Two of these rods keep the tool plate of an air cylinder from dropping or turning; 40,000 a year. Distances run backward from the plate's back face.

1. Bush: 12 H7 bore, 30 mm long, oil-soaked bronze. It lies at 8 to 38 mm with the plate in and at 38.4 to 68.4 mm with it out. It must be filled at both ends of the stroke, with 0.03 to 0.06 mm of play.
2. Housing: its rear face is at 75 mm with the plate in, and may be bolted to a wall.
3. Plate: 8 H7 hole for one rod and, for the other, a slot 8 H8 wide and 8.3 mm long toward the first, both 3.8 mm deep to the seat of an M6 bolt that reaches 10 mm from there. The rod locates the plate. The bolt is tightened to 7 N m, and the rod must be held meanwhile from its rear end.
4. Load: a tool of 43 N in the middle of the plate, or one of 26 N at 35 mm to the side, on rods 54 mm apart. That puts up to 29.9 N across one rod, 8 mm in front of the datum, at up to 200 mm/s; 500 mm/s with a light tool.

The stroke sets the length. With the plate out the bush ends at 68.4 mm, and with it in the wall is at 75 mm. I end the rod at 73.6 mm, which leaves 5.2 mm behind the bush and 1.4 mm before the wall.

The steel is C45 bar, turned, ground to 11.93 mm and hard chromed for wear on bronze. 20 µm of chrome brings it to 11.97 mm, for the play asked.

The front end steps down to 8 mm for 3.2 mm. It locates in the plate but stays 0.6 mm short of the bolt's seat, so the bolt pulls the plate against the rod's shoulder. The M6 thread is 11.5 mm deep. In the rear end a 5 mm hexagon socket takes a key against the tightening torque, within the rod's own diameter.

Bending is small. The tool at the side loads the nearer rod most, with 26/2 + 26 x 35/54 = 29.9 N. At the bush mouth, 46.4 mm from the load, the stress is 29.9 x 46.4/167 = 8 MPa.

The model, in CadQuery:

```python
"""Guide rod. The stepped end lies at z = 0, the rod runs down; the plate's back face lies at z = -3.2."""

import math
import cadquery as cq

STROKE = 30
GUIDE_D = 12
BODY_L = 37 + STROKE
PLATE_GAP = 8  # retracted; it can pinch a finger, so the host machine guards it
EDGE = 0.3  # broken edges and lead-ins
CHROME_UM = 20
CHROMED = 2 * CHROME_UM / 1000
M6 = dict(d=6, pitch=1, core=5)
GUIDE_PLAY = 0.03  # to 0.06 in the pressed bush, which lets the plate turn 0.06 degrees each way at most
GUIDE_GROUND_D = GUIDE_D - GUIDE_PLAY - CHROMED
SPIGOT_D = 8
SPIGOT_L = 3.2
SPIGOT_PLAY = 0.02
BARE_SPIGOT_D = SPIGOT_D - SPIGOT_PLAY - CHROMED
SOCKET_AF, SOCKET_DEPTH, SOCKET_CORE, SOCKET_DRILL, SOCKET_MOUTH = 5.05, 5, 5.2, 7, 6.4  # a 5 mm key in the free end holds the rod against its bolt
GUIDE_L, GUIDE_LEAD = BODY_L + PLATE_GAP + SPIGOT_L - 1.4, 0.8  # retracted, they end 1.4 inside the rear face
ROD_THREAD, ROD_DRILL = 11.5, 14  # depths of the thread and of its drill, from the stepped end


def half_section(points):
    """A closed outline of (radius, z) points, to revolve about z."""
    return cq.Workplane("XZ").polyline(points).close()


def drilled(d, depth, thread=None, thread_depth=0, mouth=0):
    """A hole that goes down from z = 0: countersunk mouth, thread at its major diameter (or reamed seat), core and drill point."""
    wide = thread["d"] if thread else d
    points = [(0, 0), (mouth / 2, 0), (wide / 2, (wide - mouth) / 2)] if mouth else [(0, 0), (wide / 2, 0)]
    if thread:
        points += [(wide / 2, -thread_depth), (d / 2, -thread_depth)]
    points += [(d / 2, -depth), (0, -depth - d / 2 / math.tan(math.radians(59)))]
    return half_section(points).revolve(360, (0, 0, 0), (0, 1, 0))


def tapped(thread, thread_depth, depth):
    return drilled(thread["core"], depth, thread, thread_depth, mouth=thread["d"] + 2 * EDGE)


r, s = GUIDE_GROUND_D / 2, BARE_SPIGOT_D / 2
section = half_section([(0, 0), (s - EDGE, 0), (s, -EDGE), (s, -SPIGOT_L), (r - EDGE, -SPIGOT_L), (r, -SPIGOT_L - EDGE),
                        (r, GUIDE_LEAD - GUIDE_L), (r - GUIDE_LEAD, -GUIDE_L), (0, -GUIDE_L)])
hole, pilot = tapped(M6, ROD_THREAD, ROD_DRILL), drilled(SOCKET_CORE, SOCKET_DRILL, mouth=SOCKET_MOUTH)
free_end = (0, 0, -GUIDE_L)
socket = (
    cq.Workplane("XY", origin=free_end)
    .polygon(6, SOCKET_AF / math.cos(math.radians(30)))
    .extrude(SOCKET_DEPTH)
)

result = (
    section.revolve(360, (0, 0, 0), (0, 1, 0))
    .cut(hole)
    .cut(pilot.rotate((0, 0, 0), (1, 0, 0), 180).translate(free_end))
    .cut(socket)
)
```
